- One of four corner seats that locate a plastic tote on a robot's deck. A robot arm sets the tote down, up to 3 mm off its place.
- Datum: tote centre, deck surface.
- Tote: at its foot the outer faces are at x ±86.7 and y ±109.7, widening upwards by 1° a side. It weighs up to 20 kg full, so 50 N a corner.
- Deck: 5 mm aluminium plate, reached from above only.
- The next tote's centre is 224 mm away in x, with seats of its own.
- The gripper comes down beside the tote to 49 mm above the deck.
- The tote slides in and out many times a day and mustn't be scuffed.
- 1600 a year, the same piece for all four corners.

Acetal slides well against a plastic tote and doesn't scuff it. Milling from plate needs no mould, and a 6 mm cutter can run the pocket's 3.2 mm inner corner.

The block is 46 × 46 × 20 mm, with a ledge 10 mm up and two walls 16.5 mm thick. It is symmetrical about its diagonal, so one piece turned in steps of 90° serves all four corners. The walls stand 0.8 mm clear of the tote's foot. Above them a lead-in, 3.5 mm wide and 30° from upright, catches the arm's 3 mm error.

Three M4 screws go down through the thick walls into the deck, none under the tote's floor. Their wells are 5 mm deep, so the heads end 1 mm below the top and can't catch the tote.

The model, in CadQuery:

```python
"""Nest."""

from math import radians, tan
import cadquery as cq

SIZE = 46
HEIGHT = 20
LEDGE = 10
WALL = 16.5
SCREW = 8
WELL = 8
SUNK = 5
LEAD = 3.5
LEAD_ANGLE = 30
CLEAR = {2: 2.4, 3: 3.4, 4: 4.5, 5: 5.5, 6: 6.6, 8: 9}

NEST_SCREWS = [(-SCREW, -SCREW), (SCREW - SIZE, -SCREW), (-SCREW, SCREW - SIZE)]


def make_nest():
    """Its outer corner is the origin."""
    body = (
        cq.Workplane("XY")
        .box(SIZE, SIZE, HEIGHT, centered=False)
        .translate((-SIZE, -SIZE, 0))
        .edges("|Z")
        .fillet(1)
    )

    middle = -WALL - SIZE / 2
    lead_height = LEAD / tan(radians(LEAD_ANGLE))
    outline = cq.Sketch().rect(SIZE, SIZE).vertices().fillet(3.2)
    mouth = cq.Sketch().rect(SIZE + 2 * LEAD, SIZE + 2 * LEAD).vertices().fillet(3.2 + LEAD)

    pocket = (
        cq.Workplane("XY", origin=(middle, middle, LEDGE))
        .placeSketch(outline)
        .extrude(HEIGHT - LEDGE)
    )
    lead_in = (
        cq.Workplane("XY", origin=(middle, middle, HEIGHT - lead_height))
        .placeSketch(outline, mouth.moved(cq.Location(cq.Vector(0, 0, lead_height))))
        .loft(ruled=True)
    )

    return (
        body.cut(pocket)
        .cut(lead_in)
        .copyWorkplane(cq.Workplane("XY", origin=(0, 0, HEIGHT)))
        .pushPoints(NEST_SCREWS)
        .cboreHole(CLEAR[4], WELL, SUNK)
    )


result = make_nest()
```
